A tether can twist the tubular hull of an underwater vehicle in its two frames, and one small part at each frame must stop it. All radii are from the hull's axis. The frame is a 10 mm HDPE plate with a notch 8.3 mm wide, from the hull's seat at 57.15 mm down to 65.65 mm. The notch's lower corners are relieved by the router, so its flanks are straight only down to 63.4 mm. On each side of it the hull has a collar 3 mm wide and 119 mm across; the two are 11 mm apart, with keyways 8.3 mm wide whose floor is at 57.35 mm. A full tether pull to the side puts 40 N m on each frame. The part is dropped in before the hull is laid on, and must not creep out fore or aft in sea water. Before and behind the frame there is free room to a radius of 80 mm. The need is 80 a year.

The part has to bridge the frame and enter both collars, so it is a bar along the hull with its profile cut from plate. Aluminium 5052 resists sea water, and 8 mm plate fits the 8.3 mm slots on its own thickness, so laser cutting gives the whole shape.

Its top lies 0.3 mm clear of the keyway's floor, at 57.65 mm, and engages the collars by 1.85 mm in the middle and, as they are round, by 1.7 mm at its flanks. At a mean radius of 58.5 mm, 40 N m is 684 N. Over two collars 3 mm wide that bears at 684 / 10.2 = 67 MPa, well within the alloy's strength. In the soft frame the key is 8 mm deep, of which 5.7 mm bears above the relieved corners. That spreads the same force over 57 mm², at 12 MPa on average, about half of HDPE's yield strength.

Two lugs hang 4 mm lower, 10.6 mm apart, astride the frame. They stop it from moving fore and aft, and the hull above shuts it in, so it needs no screw. It is 27 mm long.

The part in FreeCAD (millimetres):

```python
"""Hull key. Its top edge is y = 0; its lugs hang before and behind the frame."""

import FreeCAD as App
import Part
from FreeCAD import Vector

FRAME_T = 10
HULL_KEY, HULL_KEY_LUG, HULL_KEY_PLAY = (27, 8, 8), 4, 0.3  # a key straddles each frame and lies in both its collars: it takes the tether's twist

length, height, thickness = HULL_KEY
key = Part.makeBox(length, height + HULL_KEY_LUG, thickness, Vector(-length / 2, -height - HULL_KEY_LUG, 0))
key = key.makeFillet(1, [e for e in key.Edges if e.BoundBox.ZLength > thickness / 2])

gap = FRAME_T + 2 * HULL_KEY_PLAY
key = key.cut(Part.makeBox(gap, HULL_KEY_LUG, thickness, Vector(-gap / 2, -height - HULL_KEY_LUG, 0)))

result = key
Part.show(result)
```
